- Holds a small stepper motor and sets the tension of its toothed belt. Made 30 times a year.
- Datum: the motor's axis on the seat in the carriage; y toward the driven pulley, 67.1 mm away.
- Motor: NEMA 17, hung below with its shaft up. Pilot 22 mm, four M3 threads 4.5 mm deep on a 31 mm square. The seat is open round it.
- Seat: four M4 threads at x ±30, y ±16, in a pocket 74.4 mm wide. Its end wall is at y 27.6, with 5.5 mm corner radii.
- Pulley: a 16 mm hub comes down to 8 mm above the seat; the flange starts at 15 mm.
- Housing: its front wall stands over the plate's outer end, with a notch 74.4 mm wide that reaches 14.2 mm above the seat. The notch's upper corners have 2 mm radii.
- Adjustment: at least 1 mm each way, from above.
- Belt pull: 93 N at the motor's full 0.59 N m.

Motor and adjustment fit in one sliding plate, milled from 6061-T6 and gold anodised.

It is 74 mm wide, with 0.2 mm of play a side, so the pocket keeps it square to the belt. The 14 mm thickness ends 1 mm under the pulley's flange. A 22.1 mm bore through it centres the motor's pilot and leaves 3 mm round the pulley's hub, which dips into it.

Four slots give the M4 screws 3 mm of travel, ±1.5 mm at the axis. Their heads sink 5 mm, below the belt. The M3 motor screws sit in counterbores 8 mm deep. That leaves 6 mm under their heads, so M3 x 10 screws reach 4 mm into the motor's 4.5 mm threads.

The two inner corners are chamfered 3.5 mm. Left square, they would hit the pocket's 5.5 mm radii. The upper side edges are chamfered 1.5 mm to clear the 2 mm radii of the housing's notch.

The part in build123d (millimetres):

```python
"""Belt tensioner."""

from build123d import *

NEMA17_PITCH = 31
NEMA17_PILOT = 22
CARRIAGE_D = 195
TENSIONER_W = 74
TENSIONER_L = 56
TENSIONER_T = 14
TENSIONER_EDGE = 1.5
TENSIONER_BOLTS = (60, 32)
TENSIONER_SINK = 5
TENSIONER_SLIDE = 3
BELT_CENTRES = 67.1
CLEAR = {3: 3.4, 4: 4.5, 5: 5.5, 6: 6.6, 8: 9}
SINK_D = {3: 6, 4: 8, 5: 9.5, 6: 11}
NEMA17_GRIP = 6
PILOT_PLAY = 0.1  # round a bought unit's pilot
LEAD_IN = 0.5
Z = Vector(0, 0, 1)
UP = (Align.CENTER, Align.CENTER, Align.MIN)
CUT = Mode.SUBTRACT


def grid(across, along, at=(0, 0)):
    return [(at[0] + i * across / 2, at[1] + k * along / 2) for i in (-1, 1) for k in (-1, 1)]


def level(places, z):
    return [(x, y, z) for x, y in places]


def toward(at, way, x_dir=None):
    """A place whose z points along way."""
    return Plane(origin=at, x_dir=x_dir, z_dir=way).location


def slab(w, d, h, at=(0, 0, 0), r=0, mode=Mode.ADD):
    """A rectangle round at, extruded upward."""
    with BuildSketch(Plane(origin=at)) as plan:
        RectangleRounded(w, d, r) if r else Rectangle(w, d)
    extrude(plan.sketch, h, mode=mode)


def drill(places, way, d, deep, mode=CUT):
    with Locations(*[toward(p, way) for p in places]):
        Cylinder(d / 2, deep, align=UP, mode=mode)


def lead_in(places, way, d, size=LEAD_IN):
    with Locations(*[toward(p, way) for p in places]):
        Cone(d / 2 + size, d / 2, size, align=UP, mode=CUT)


def bore_through(places, way, d, thick, edge=LEAD_IN):
    drill(places, way, d, thick)
    lead_in(places, way, d, edge)
    lead_in([Vector(p) + way * thick for p in places], -way, d, edge)


def counterbore(places, way, m, thick, sink):
    drill(places, way, CLEAR[m], thick)
    drill(places, way, SINK_D[m], sink)


def nema17_seat(z, way, thick):
    """Pilot and screws of a NEMA 17 flange."""
    bore_through([(0, 0, z)], way, NEMA17_PILOT + PILOT_PLAY, thick)
    counterbore(level(grid(NEMA17_PITCH, NEMA17_PITCH), z), way, 3, thick, thick - NEMA17_GRIP)


with BuildPart() as plate:
    slab(TENSIONER_W, TENSIONER_L, TENSIONER_T, (0, BELT_CENTRES - CARRIAGE_D / 2 - 1 + TENSIONER_L / 2, 0))
    chamfer(plate.edges().filter_by(Axis.Z).group_by(Axis.Y)[-1], 3.5)
    chamfer(plate.edges().filter_by(Axis.Y).group_by(Axis.Z)[-1], TENSIONER_EDGE)
    nema17_seat(TENSIONER_T, -Z, TENSIONER_T)
    for width, z in ((CLEAR[4], 0), (SINK_D[4], TENSIONER_T - TENSIONER_SINK)):
        with BuildSketch(Plane.XY.offset(z)), Locations(*grid(*TENSIONER_BOLTS)):
            SlotCenterToCenter(TENSIONER_SLIDE, width, rotation=90)
        extrude(amount=TENSIONER_T, mode=CUT)

result = plate.part
```
